The lid of a stirred glass culture vessel, through which every probe and pipe enters. The datum is its axis and top face.

- Glass below: bore 130 mm, flat ground flange 162 mm across. Seal: silicone O-ring 135 × 4 mm. The rim stands 0.8 mm above the flange when the screws are finger-tight, and their shoulders stop it at 0.6 mm, so steel never meets glass.
- Three hold-down screws with 8 mm shanks, on an 88 mm radius at 90°, 210° and 330°, 271 N each at 0.5 bar.
- Handles stand beside it, their inner faces at x ±103 mm.
- Ports: M24 × 1 on the axis for the stirrer. Placed freely: one M24 × 1, two PG 13.5, one M16 × 2, one M14 × 1, nine M12 × 1. Their stems are 18, 12, 10, 8 and 6 mm.
- Fittings seal on the port's floor, 16 mm down, or 12 mm for PG 13.5.
- The impeller is 48 mm across; 12 mm probes must clear it by 3 mm.
- Touches the culture's vapour; steamed at 121 °C.
- 200 a year.

Sixteen-millimetre ports need a floor, so the middle is 18 mm thick, with 2 mm left under them. Carrying that thickness to the edge would add 1.9 kg, so the rim is 5 mm. I turn the plate from one piece of 316L, mill and tap the ports, and electropolish it. There are no welds to trap culture.

The spigot is 126 mm across, 2 mm clear of the glass. The groove's inner wall is 139 mm, which stretches the O-ring 3% and holds it when the lid is lifted. The groove is 2.4 mm deep and leaves 2.6 mm of steel. There, 271 N at 18.5 mm over a 37 mm width gives 120 MPa from pressure alone, so the rim needs a proof test.

At 198 mm across, the plate passes the handles with 4 mm a side. The thinnest web between port threads is 5.5 mm. The PG ports lie 47 and 51 mm from the axis, well outside the impeller.

The model, in FreeCAD:

```python
"""Headplate."""

import FreeCAD as App
import Part
from FreeCAD import Vector
from math import cos, radians, sin

CLEAR = {3: 3.4, 4: 4.5, 5: 5.5, 8: 9}
LID_D = 198
LID_RIM_T = 5
LID_T, SPIGOT_D = 18, 126
GROOVE_D = 144
GROOVE_W = 5
GROOVE_L = 2.4
# d, core, hole, depth, tap
M12 = (12, 11, 6.3, 16, 13)
M14 = (14, 13, 8.3, 16, 13)
M16 = (16, 14, 10.3, 16, 13)
PG = (20.4, 19, 12.3, 12, 9.8)  # PG 13.5, for 12 mm electrodes with 10.5 or more from hexagon to washer
M24 = (24, 23, 18.5, 16, 13)
DRIVE, FEED, PH, OXYGEN, SPARGER, CONDENSER = (0, 0), (-9, -48), (42, 22), (48, -18), (-32, -36), (-24, 42)
HARVEST, SEPTUM, GAS, LEVEL = (-50, -22), (-30, -13), (-47, 6), (14, -53)
PT1000 = (25, 45)  # behind the shaft
SPARES = [(25, -21), (-47, 27), (2, 50), (8, 31)]
PORTS = {M12: [HARVEST, SEPTUM, GAS, LEVEL, PT1000, *SPARES], M14: [SPARGER], M16: [CONDENSER], PG: [PH, OXYGEN], M24: [DRIVE, FEED]}
CLAMP_R, CLAMP_ANGLES = 88, (90, 210, 330)
CLAMP_SHANK_D = 8


def polar(r, angle):
    return r * cos(radians(angle)), r * sin(radians(angle))


def half(*points):
    """Half section of a round piece, as (radius, height)."""
    corners = [Vector(r, 0, z) for r, z in points]
    return Part.Face(Part.makePolygon(corners + corners[:1]))


def solid(*profile):
    """Half section inside a profile that runs from one end to the other."""
    return half((0, profile[0][1]), *profile, (0, profile[-1][1]))


def ring(outer, inner, height, z=0):
    base = Vector(0, 0, z)
    return Part.makeCylinder(outer / 2, height, base).cut(Part.makeCylinder(inner / 2, height, base))


def hole(d, depth, x, y):
    """Cylinder from the top of the lid down."""
    return Part.makeCylinder(d / 2, depth, Vector(x, y, -depth))


CLAMPS = [polar(CLAMP_R, a) for a in CLAMP_ANGLES]
LID_PROFILE = [(SPIGOT_D / 2 - 1, -LID_T), (SPIGOT_D / 2, 1 - LID_T), (SPIGOT_D / 2, -LID_RIM_T), (LID_D / 2 - 0.5, -LID_RIM_T),
               (LID_D / 2, 0.5 - LID_RIM_T), (LID_D / 2, -0.5), (LID_D / 2 - 0.5, 0)]

lid = solid(*LID_PROFILE).revolve(Vector(0, 0, 0), Vector(0, 0, 1), 360)
lid = lid.cut(ring(GROOVE_D + GROOVE_W, GROOVE_D - GROOVE_W, GROOVE_L, -LID_RIM_T))
for x, y in CLAMPS:
    lid = lid.cut(hole(CLEAR[CLAMP_SHANK_D], LID_T, x, y))
for (d, core, bore, depth, tap), places in PORTS.items():
    for x, y in places:
        lid = lid.cut(hole(bore, LID_T, x, y))
        lid = lid.cut(hole(core, depth, x, y))
        lid = lid.cut(hole(d, tap, x, y))

result = lid.removeSplitter()
Part.show(result)
```
